Design the pin that holds either end of a gas spring in a robot's shoulder. Each robot has two, so 400 a year.

- The spring pushes with up to 13.5 kN. Its end has a maintenance-free spherical bearing, 40 mm bore and 28 mm wide, in the middle of a fork.
- In either fork the walls are 114 mm apart and bored 40 H7 in line.
- At one place the pin enters through a 43 mm wall, and the far wall is 33 mm thick. At the other it enters through a 33 mm wall, and the far wall is 49 mm thick. Both places take the same piece.
- The entry face has four M6 threads, 14 mm deep, on a 66 mm circle, and room for 88 mm diameter.
- Nothing may project at the other face.
- The pin must neither turn nor creep out as the spring swings. It is fitted from one side.

Bearing and fork fix the diameter at 40 mm. Taken as a beam between the middles of the walls, the pin sees at most 13.5 kN × 155 / 4 = 523 N m, or 83 MPa. 42CrMo4, quenched and tempered to 30 HRC, carries that many times over. Its surface isn't hardened: fretting in the bores is kept down by the screwed head, which stops the pin from turning in them.

The pin is turned in one piece with its head. The head is 84 mm wide and 6 mm thick, and four countersunk M6 screws through it stop the pin from turning and creeping. All motion then stays in the spherical bearing. The shank is 190 mm long. It ends flush with the far face of the narrower fork, and 6 mm inside that of the other. It is 0.04 mm under size, so it slides through both walls and the bearing by hand, and a 2 mm taper at its end finds the bores. The plain end has an M16 thread, 24 mm deep.

The model, in FreeCAD:

```python
"""Spring pin."""

import math
import FreeCAD as App
import Part
from FreeCAD import Vector

SLIP = 0.04
PLUG = 14
PITCH = {3: 0.5, 4: 0.7, 5: 0.8, 6: 1, 8: 1.25, 10: 1.5, 12: 1.75, PLUG: 1.5, 16: 2, 20: 2.5, 32: 1.5}
CORE_HOLE = {3: 2.5, 4: 3.3, 5: 4.2, 6: 5, 8: 6.8, 10: 8.5, 12: 10.2, PLUG: 12.5, 16: 14, 20: 17.5, 32: 30.5}
CLEAR = {3: 3.4, 4: 4.5, 5: 5.5, 6: 6.6, 8: 9, 10: 11, 12: 13.5, 16: 17.5, 20: 22}
UP, DOWN = Vector(0, 0, 1), Vector(0, 0, -1)


def polar(r, angle):
    return r * math.cos(math.radians(angle)), r * math.sin(math.radians(angle))


def ring(diameter, count, first=0):
    """Points on a bolt circle."""
    return [polar(diameter / 2, first + 360 * k / count) for k in range(count)]


def tap_drill_depth(d, depth):
    return depth + 3 * PITCH[d]


def tapped_hole(at, along, d, depth):
    core, deep = CORE_HOLE[d] / 2, tap_drill_depth(d, depth)
    return [Part.makeCylinder(d / 2, depth, at, along),
            Part.makeCylinder(core, deep, at, along),
            Part.makeCone(core, 0, 0.6 * core, at + along * deep, along)]


FORK = (35, 75, 195, 225)  # faces across the narrower fork; the inner two are as cast, and a machined pad stands 3 proud of each
SPRING_PIN, SPRING_PIN_HEAD, SPRING_PIN_SCREWS = 40, (84, 6), ring(66, 4, 45)


def sunk_holes(points, z, m, depth):
    """Clearance holes for ISO 10642 screws, whose heads lie just under z."""
    tools = []
    for x, y in points:
        at = Vector(x, y, z)
        tools.append(Part.makeCylinder(CLEAR[m] / 2, depth, at, DOWN))
        tools.append(Part.makeCone(1.12 * m, 0, 1.12 * m, at, DOWN))
    return tools


SPRING_PIN_LENGTH = FORK[3] - FORK[0]
pin_radius = (SPRING_PIN - SLIP) / 2
head_radius, head_height = SPRING_PIN_HEAD[0] / 2, SPRING_PIN_HEAD[1]

# Shank with its lead-in, then the head with its chamfer
piece = Part.makeCone(SPRING_PIN / 2 - 1, pin_radius, 2, Vector(0, 0, -SPRING_PIN_LENGTH))
piece = piece.multiFuse([
    Part.makeCylinder(pin_radius, SPRING_PIN_LENGTH - 2, Vector(0, 0, 2 - SPRING_PIN_LENGTH)),
    Part.makeCylinder(head_radius, head_height - 1),
    Part.makeCone(head_radius, head_radius - 1, 1, Vector(0, 0, head_height - 1)),
]).removeSplitter()

spring_pin_holes = sunk_holes(SPRING_PIN_SCREWS, head_height, 6, 7) + tapped_hole(Vector(0, 0, -SPRING_PIN_LENGTH), UP, 16, 24)
for hole in spring_pin_holes:
    piece = piece.cut(hole)

result = piece.removeSplitter()
Part.show(result)
```
